A floor scrubber sucks up its dirty water into this tank, which is kept under vacuum by a blower in the lid. Yearly need: 300.

Datum: the flat aluminium plate it stands on, and the tank's own middle; y forward.

- Room: 450 wide at the plate, 463 at the top; from y -198 to 180.
- Under the tank the plate has an opening for the battery, 286 x 185, with its middle at x 0, y 62.
- Lid: flat, 379 mm up. Its soft seal is 324 x 249 inside and 360 x 285 outside, and works at 14 mm high, give or take 6.
- Through the top hang a float cage, 96 across, at x -88, y 55, a float switch, 24 across, at x 105, y 70, and a waste basket, 92 across, at x 0, y -70.
- A 32 mm suction pipe enters through the floor at x 0, y -70, and a 25 mm drain at x 140, y -95.
- At least 32 litres below a water line at 320 mm.
- Vacuum: 15 kPa.
- Rinsed by hand between customers; lifts out upward.

A deep, seamless vessel at 300 a year suits rotomoulding: the tool is cheap, and HDPE stands the detergent. The soft seal takes up the process's scatter in height.

It is 430 x 325 at the top and 365 high, which leaves 14 mm to the lid for the seal. The sides narrow by 1° toward the floor, to leave the mould and follow the room. Below the water line about 0.11 m² x 313 mm holds some 34 litres.

Vacuum sets the walls. They are 7 mm thick, bowed outward, with 100 mm corners. The floor is the flattest face, and 15 kPa pushes it up with about 1.7 kN, so two hollow ribs, 44 x 230 and 22 high, stiffen it. Its deflection is to be tested. With the vacuum off, the water presses it down over the battery's opening with 3 kPa, a fifth as much.

Nothing holds the tank down. Over the 0.088 m² within the seal's middle line, 15 kPa lifts it with 1.3 kN, against less than 0.4 kN of tank and water, and alone would crush the seal below the 8 mm that it can take. So two HDPE strips are welded onto its top as stops against the lid: 8 mm high and 10 wide, at x ±192, from y -80 to 40. Under vacuum the tank rises 6 mm until they meet the lid, or 12 mm if it is 6 mm too short. As the float hangs from the lid, that costs at most 12 mm of the 0.12 m² at the water line, or 1.4 litres, and still leaves more than 32.

The 320 x 245 mouth passes cage, switch, basket and an arm, and leaves a flat land for the seal. It is milled, and the two ports are drilled. The level floor keeps a film of water, so it needs a rinse.

The model, in FreeCAD:

```python
"""Dirty tank."""

import math
import FreeCAD as App
import Part
from FreeCAD import Vector

BODY_DRAFT = 1
TANK_W, TANK_L, TANK_Y, TANK_R, TANK_TOP, TANK_EDGE, TANK_CROWN, DIRTY_WALL = 430, 325, -50, 100, 810, 12, 1800, 7
RIB_X, RIB, RIB_R = 62, (44, 230, 22), 6  # they stiffen the floor against the vacuum
MOUTH_W = 320
MOUTH_L = 245
MOUTH_R = 55
PIPE_D = 32
PIPE_Y = -120
DRAIN_D = 25
DRAIN_AT = (140, -145)
BRIDGE_TOP = 445
TANK_STOP, TANK_STOP_AT = (10, 120, 8), (192, -20)  # strips welded on top; they meet the lid before the vacuum crushes its seal
SIDES = (-1, 1)
Z = Vector(0, 0, 1)


def leaning(outline, low, high, level, angle):
    """A prism whose sides lean in by angle, upward from the level at which it has the outline's size."""
    slope = math.tan(math.radians(angle))
    return Part.makeLoft([outline((level - z) * slope, z) for z in (low, high)], True, True)


def edges_at(shape, z):
    """The edges that lie flat at height z."""
    return [e for e in shape.Edges if abs(e.CenterOfMass.z - z) < 1e-3]


def slot(w, h, r, z):
    x, y = w / 2 - r, h / 2 - r
    centres = [(x, y), (-x, y), (-x, -y), (x, -y)]
    arcs = [Part.makeCircle(r, Vector(cx, cy, z), Z, 90 * k, 90 * k + 90) for k, (cx, cy) in enumerate(centres)]
    edges = []
    for arc, following in zip(arcs, arcs[1:] + arcs[:1]):
        edges.append(arc)
        edges.append(Part.makeLine(arc.valueAt(arc.LastParameter), following.valueAt(following.FirstParameter)))
    return Part.Wire(edges)


def crowned(length, width, crown, corner, inset, z):
    """A rounded outline with bulging sides; crown is the radius of its ends and flanks, corner that of its corners."""
    # the crowns' centres lie this far beyond the middle
    ex, ey = crown - width / 2, crown - length / 2
    # centre of the corner that touches both crowns from inside
    d = math.hypot(ex, ey)
    h = math.sqrt((crown - corner) ** 2 - (d / 2) ** 2)
    x, y = h * ey / d - ex / 2, h * ex / d - ey / 2
    # directions in which the corner meets the flank and the end
    a = math.degrees(math.atan2(y, x + ex))
    b = math.degrees(math.atan2(y + ey, x))
    arcs = [
        (x, y, corner, a, b),
        (0, -ey, crown, b, 180 - b),
        (-x, y, corner, 180 - b, 180 - a),
        (ex, 0, crown, 180 - a, 180 + a),
        (-x, -y, corner, 180 + a, 180 + b),
        (0, ey, crown, 180 + b, 360 - b),
        (x, -y, corner, 360 - b, 360 - a),
        (-ex, 0, crown, 360 - a, 360 + a),
    ]
    return Part.Wire([Part.makeCircle(r - inset, Vector(cx, cy, z), Z, start, end) for cx, cy, r, start, end in arcs])


TANK_H = TANK_TOP - BRIDGE_TOP
TANK_PORTS = [((0, PIPE_Y - TANK_Y), PIPE_D), ((DRAIN_AT[0], DRAIN_AT[1] - TANK_Y), DRAIN_D)]


def dirty_tank_shape(inset=0):
    w, l, high = RIB

    def rib_outline(grow, z):
        g = inset + grow
        return slot(w + 2 * g, l + 2 * g, w / 2 - 2 + g, z)

    def tank_outline(grow, z):
        return crowned(TANK_L, TANK_W, TANK_CROWN, TANK_R, inset - grow, z)

    rib = leaning(rib_outline, -10, high + inset, 0, 10)
    rib = rib.makeFillet(RIB_R + inset, edges_at(rib, high + inset))

    tank = leaning(tank_outline, inset, TANK_H - inset, TANK_H, -BODY_DRAFT)
    for s in SIDES:
        tank = tank.cut(rib.translated(Vector(s * RIB_X, 0, 0)))
    return tank.makeFillet(TANK_EDGE - inset, edges_at(tank, inset) + edges_at(tank, TANK_H - inset))


tank = dirty_tank_shape().cut(dirty_tank_shape(DIRTY_WALL))
mouth = Part.Face(slot(MOUTH_W, MOUTH_L, MOUTH_R, TANK_H)).extrude(Vector(0, 0, -2 * DIRTY_WALL))
tank = tank.cut(mouth)
for (x, y), d in TANK_PORTS:
    tank = tank.cut(Part.makeCylinder(d / 2, 24, Vector(x, y, -12)))

w, l, h = TANK_STOP
x, y = TANK_STOP_AT
stops = [Part.makeBox(w, l, h, Vector(s * x - w / 2, y - l / 2, TANK_H)) for s in SIDES]

result = tank.multiFuse(stops).removeSplitter()
Part.show(result)
```
